- **Job:** urn-shaped, heat-holding body of a charcoal oven; terracotta look; 1,000 a year.
- **Datum:** axis and underside of the foot, in mm.
- **Stand:** four supports, radius 145 to 175; guard ring of 10 mm rod, bore 398, centre at height 43.
- **Fire:** a 150 × 15 brick on the floor, then a basin 192 wide with a 138 foot, lifted out through the mouth.
- **Food:** ten baskets hook on at radius 150, height 600, and reach radius 198 at height 450. Hooks: 3 mm wire, 4 inside radius, tips 13 deep.
- **Top:** loose flat lid, 360 wide, at height 613; 4 mm wire binding, bore 349, at height 558.
- **Dial:** M8 stem at height 469, clamped inside by 24 mm washers; its probe reaches in to radius 188 at height 445.
- **Air inlet:** 3,500 mm² or more, above the guard ring.
- **Limits:** 600 wide, 32 kg (40 for the whole oven, less 8 for its other parts), 200 °C, rain.
- **Shop:** foundry, no kiln.

Stored heat within 32 kg decides the material. Aluminium A356 with an 11 mm wall weighs about 32 kg, all that is allowed, and stores 29 kJ/K; 32 kg of iron would store 16. The price is an outside as hot as the inside.

The jar is sand-cast, parted at its 550 mm belly, from which the wall narrows both ways for draft. Cores form the inside, the mouth and the neck under the thickened rim.

- **Lip:** it runs all round, so a hook lands anywhere but in front of the dial, where the basket would strike the probe. Its gutter is 16 mm deep for the 13 mm tips, and the ledge leaves a 287 mm opening for the basin.
- **Floor ring:** 35 mm high inside and funnelled, it keeps the brick and the basin's foot near the middle.
- **Foot:** recessed inside radius 145, so the jar stands on its edge, over the supports.
- **Inlet:** 75 mm across, 4,400 mm², just above the guard ring.
- **Dial:** a flat 40 mm seat inside takes the washers; the 9 mm hole is drilled.

Only the outside is painted.

CAD program (FreeCAD, mm):

```python
"""Jar."""

from math import acos, cos, degrees, radians, sin, tan
import FreeCAD as App
import Part
from FreeCAD import Vector

JAR_H, WALL, FOOT_FILLET = 613, 11, 6
NECK_R, NECK_FILLET = 174.5, 3
RIM_R, RIM_H, RIM_FILLET = 177.5, 19, 6
FOOT_R, FOOT_LEAN, FOOT_L = 179.5, 20, 116
RECESS_R, RECESS_H = 145, 2  # it stands on the edge of its foot, right over the stand's supports
CURVES = [(1000, 13.5), (300, 28), (122, 54)]  # radius and angle of flank, belly and shoulder
DIAL_TILT = 19  # the thermometer sits where the belly leans back so far
DRAFT_D, DRAFT_Z = 75, 86
STEM_HOLE, BOSS_D, BOSS_DEPTH = 9, 40, WALL + 1  # flat seat for the thermometer's washers
LIP_R, LIP_TOP, LIP_CREST, LIP_LEAN = 150, 600, 3.5, 12  # a ledge with an upturned lip runs all round the mouth and takes the baskets' hooks
GUTTER_Z, NOSE_Z, LEDGE_ROOT_Z = 584, 579, 565
SEAT_R, SEAT_W, SEAT_Z, SEAT_LEAD, SEAT_FILLET = 78, 9, 46, 5, 2  # a funnelled ring on the floor holds the brick and the basin's foot


def polar(centre, radius, angle):
    return (centre[0] + radius * cos(radians(angle)), centre[1] + radius * sin(radians(angle)))


# centre, radius, start and end angle of flank, belly and shoulder
ARCS = []
point, angle = polar((FOOT_R, 0), FOOT_L, 90 - FOOT_LEAN), -FOOT_LEAN
for radius, sweep in CURVES:
    centre = polar(point, -radius, angle)
    ARCS.append((centre, radius, angle, angle + sweep))
    angle += sweep
    point = polar(centre, radius, angle)


def wall_line(inset=0, top=90):
    """The wall from the foot to the neck, inset from its outside."""
    centre, radius, start, _ = ARCS[0]
    points = [polar(centre, radius - inset, start)]
    for centre, radius, start, end in ARCS:
        end = min(end, top)
        points += [polar(centre, radius - inset, (start + end) / 2), polar(centre, radius - inset, end)]
    return points


def vector(point):
    return Vector(point[0], 0, point[1])


def arcs(points):
    """Arcs through the points, each from one end over its middle to the next end."""
    ends = [vector(p) for p in points]
    return [Part.Arc(*ends[i:i + 3]).toShape() for i in range(0, len(ends) - 2, 2)]


def lines(points, fillets):
    """Straight lines through the points, rounded at the corners that have a fillet."""
    edges = []
    start = vector(points[0])
    for before, corner, after in zip(points, points[1:], points[2:]):
        tip = vector(corner)
        if corner not in fillets:
            edges.append(Part.LineSegment(start, tip).toShape())
            start = tip
            continue
        fillet_r = fillets[corner]
        back = (vector(before) - tip).normalize()
        ahead = (vector(after) - tip).normalize()
        half = back.getAngle(ahead) / 2
        first = tip + back * (fillet_r / tan(half))
        middle = tip + (back + ahead).normalize() * (fillet_r / sin(half) - fillet_r)
        last = tip + ahead * (fillet_r / tan(half))
        edges.append(Part.LineSegment(start, first).toShape())
        edges.append(Part.Arc(first, middle, last).toShape())
        start = last
    edges.append(Part.LineSegment(start, vector(points[-1])).toShape())
    return edges


BELLY = ARCS[1]
DIAL_SEAT = polar(BELLY[0], BELLY[1], DIAL_TILT)
DIAL_ORIGIN = Vector(0, -DIAL_SEAT[0], DIAL_SEAT[1])
DIAL_NORMAL = Vector(0, -cos(radians(DIAL_TILT)), sin(radians(DIAL_TILT)))

drilled = True

mouth, lean = NECK_R - WALL, radians(LIP_LEAN)
apex = LIP_TOP - LIP_CREST + LIP_CREST / sin(lean)
crest, nose, root = (LIP_R, apex), (LIP_R - (apex - NOSE_Z) * tan(lean), NOSE_Z), (mouth, LEDGE_ROOT_Z)
gutter = [(mouth, GUTTER_Z), (LIP_R + (apex - GUTTER_Z) * tan(lean), GUTTER_Z)]
seat = [(SEAT_R + SEAT_W + 1, WALL), (SEAT_R + SEAT_W, SEAT_Z), (SEAT_R + SEAT_LEAD, SEAT_Z), (SEAT_R + 1, SEAT_Z - 2 * SEAT_LEAD), (SEAT_R, WALL)]
bead = [(RIM_R, JAR_H - RIM_H), (RIM_R, JAR_H)]

# the shoulder ends where it meets the neck's fillet
shoulder_centre, shoulder_r = ARCS[2][:2]
shoulder_end = degrees(acos((NECK_R + NECK_FILLET - shoulder_centre[0]) / (shoulder_r + NECK_FILLET)))
outer = wall_line(0, shoulder_end)
fillet_centre = polar(shoulder_centre, shoulder_r + NECK_FILLET, shoulder_end)
outer_neck = (NECK_R, fillet_centre[1])
inner = wall_line(WALL)[::-1]
inner_neck = (mouth, inner[0][1])
foot_lean = radians(FOOT_LEAN)
inner_foot = (FOOT_R - WALL * cos(foot_lean) + WALL * (1 - sin(foot_lean)) * tan(foot_lean), WALL)

fillets = {}
for fillet_r, corners in [
    (FOOT_FILLET, [(FOOT_R, 0), inner_foot]),
    (NECK_FILLET, [inner_neck, bead[0]]),
    (RIM_FILLET, [bead[1], nose, root]),
    (LIP_CREST, [crest]),
    (NECK_FILLET, [(mouth, JAR_H), *gutter, seat[0], seat[-1]]),
    (SEAT_FILLET, seat[1:-1]),
]:
    for corner in corners:
        fillets[corner] = fillet_r

foot = [(0, RECESS_H), (RECESS_R - 3 * RECESS_H, RECESS_H), (RECESS_R, 0), (FOOT_R, 0), outer[0]]
rim = [
    outer_neck,
    (NECK_R, JAR_H - RIM_H - 2),
    *bead,
    (mouth, JAR_H),
    *gutter,
    crest,
    nose,
    root,
    inner_neck,
    inner[0],
]
floor = [inner[-1], inner_foot, *seat, (0, WALL), (0, RECESS_H)]

profile = (
    lines(foot, fillets)
    + arcs(outer)
    + arcs([outer[-1], polar(fillet_centre, NECK_FILLET, 180 + shoulder_end / 2), outer_neck])
    + lines(rim, fillets)
    + arcs(inner)
    + lines(floor, fillets)
)
section = Part.Face(Part.Wire(profile))

jar = section.revolve(Vector(0, 0, 0), Vector(0, 0, 1), 360)

# draft hole
draft = Part.makeCylinder(DRAFT_D / 2, FOOT_R, Vector(0, -(SEAT_R + 2 * SEAT_W), DRAFT_Z), Vector(0, -1, 0))
jar = jar.cut(draft)

dial = DIAL_ORIGIN - DIAL_NORMAL * BOSS_DEPTH
jar = jar.fuse(Part.makeCylinder(BOSS_D / 2, WALL / 2, dial, DIAL_NORMAL))
if drilled:
    jar = jar.cut(Part.makeCylinder(STEM_HOLE / 2, 3 * WALL, dial - DIAL_NORMAL * (3 * WALL / 2), DIAL_NORMAL))

result = jar
Part.show(result)
```
